A thin steel cover strip, 26 mm wide and 0.1 mm thick, has to be gripped at the end of a guide profile without being dented by the screws that clamp it. Datum is the strip's top face at the profile's end. Two M4 set screws press down 2.6 mm inside the end, at ±8.2 mm across, with 190 N each. The recess is 27 mm wide, and a 14 mm slot runs under the strip's middle. A fixed tongue covers the last 6 mm of the profile, 1.2 mm above the datum; its inner edge has a 0.8 mm bevel underneath. The end cap closes the profile's end, with a pocket 22 mm wide, 2 mm deep and 4.2 mm down. Users change strips with the cap in place and the screws loose, and the part must not wander then. We use 10,000 a year.

The screws would mark a 0.1 mm strip, so a 0.6 mm plate as wide as the strip spreads their force. Its flat part fits under the tongue with 0.6 mm to spare. Its turned-up edge stands 1.13 mm high, and clears the tongue by about 0.35 mm thanks to the bevel there. Type 304 needs no coating, and at 10,000 a year a progressive die notches, bends and cuts it in one pass. Tumbling takes off burrs that would scratch the strip.

With the screws loose, the plate has to hold itself in place. A 21 mm wide tab bends down over the profile's end into the cap's pocket and stops it moving inward. Shoulders beside the tab meet the cap and stop it moving outward. Each way it has about 0.3 mm of play.

The inner edge is turned up at 30°, so that a new strip pushed along the recess slides under it. The 2 mm hole is the die's pilot.

The part in FreeCAD (millimetres):

```python
"""Pressure plate."""

import math

import FreeCAD as App
import Part
from FreeCAD import Vector

STRIP_W = 26
PLATE_L, PLATE_W, PLATE_T, PLATE_R, BEND_R = 4.6, STRIP_W, 0.6, 0.8, 0.6
PILOT_D = 2  # the die's pilot
TOE_ANGLE, TOE_L = 30, 0.9  # the front edge is turned up, and leads a new strip under the plate
TAB_W, TAB_L, PLATE_PLAY = 21, 1.8, 0.3  # the tab hooks over the profile's end, and the shoulders beside it meet the cap


def bent_leg(x, z, way, angle, leg, width):
    """A bend about the axis at x, z and the straight leg after it: way is 1 for back and down, -1 for front and up."""
    angle = math.radians(angle)

    def point(r, a, l=0):
        return Vector(x + way * (r * math.sin(a) + l * math.cos(a)), -width / 2,
                      z + way * (r * math.cos(a) - l * math.sin(a)))

    inner, outer = BEND_R, BEND_R + PLATE_T
    edges = [
        Part.Arc(point(inner, 0), point(inner, angle / 2), point(inner, angle)).toShape(),
        Part.makeLine(point(inner, angle), point(inner, angle, leg)),
        Part.makeLine(point(inner, angle, leg), point(outer, angle, leg)),
        Part.makeLine(point(outer, angle, leg), point(outer, angle)),
        Part.Arc(point(outer, angle), point(outer, angle / 2), point(outer, 0)).toShape(),
        Part.makeLine(point(outer, 0), point(inner, 0)),
    ]
    return Part.Face(Part.Wire(edges)).extrude(Vector(0, width, 0))


toe = bent_leg(-PLATE_L, BEND_R + PLATE_T, -1, TOE_ANGLE, TOE_L, PLATE_W)
tab = bent_leg(0, -BEND_R, 1, 90, TAB_L, TAB_W)

# The flat, with its corners rounded inside and outside at the shoulders
inside_r = PLATE_T / 2
diag = math.sqrt(0.5)
sides = []
for side in (-1, 1):
    out_x, out_y = -PLATE_PLAY - PLATE_R, PLATE_W / 2 - PLATE_R
    in_x, in_y = -PLATE_PLAY + inside_r, TAB_W / 2 + inside_r
    a = Vector(-PLATE_L, side * PLATE_W / 2, 0)
    b = Vector(out_x, side * PLATE_W / 2, 0)
    c = Vector(-PLATE_PLAY, side * out_y, 0)
    d = Vector(-PLATE_PLAY, side * in_y, 0)
    e = Vector(in_x, side * TAB_W / 2, 0)
    sides.append([
        Part.makeLine(a, b),
        Part.Arc(b, Vector(out_x + PLATE_R * diag, side * (out_y + PLATE_R * diag), 0), c).toShape(),
        Part.makeLine(c, d),
        Part.Arc(d, Vector(in_x - inside_r * diag, side * (in_y - inside_r * diag), 0), e).toShape(),
    ])
outline = Part.Wire([
    *sides[0],
    Part.makeLine(Vector(0, -TAB_W / 2, 0), Vector(0, TAB_W / 2, 0)),
    *reversed(sides[1]),
    Part.makeLine(Vector(-PLATE_L, PLATE_W / 2, 0), Vector(-PLATE_L, -PLATE_W / 2, 0)),
])
flat = Part.Face(outline).extrude(Vector(0, 0, PLATE_T))

plate = flat.multiFuse([toe, tab]).removeSplitter()

# The blank's corners at the toe and at the tab
corners = [e for e in plate.Edges
           if abs(e.Length - PLATE_T) < 1e-6
           and (e.CenterOfMass.x < -PLATE_L - 0.1 or e.CenterOfMass.x > BEND_R)]
plate = plate.makeFillet(PLATE_R, corners)

plate = plate.cut(Part.makeCylinder(PILOT_D / 2, 3 * PLATE_T, Vector(-PLATE_L / 2, 0, -PLATE_T)))

result = plate
Part.show(result)
```
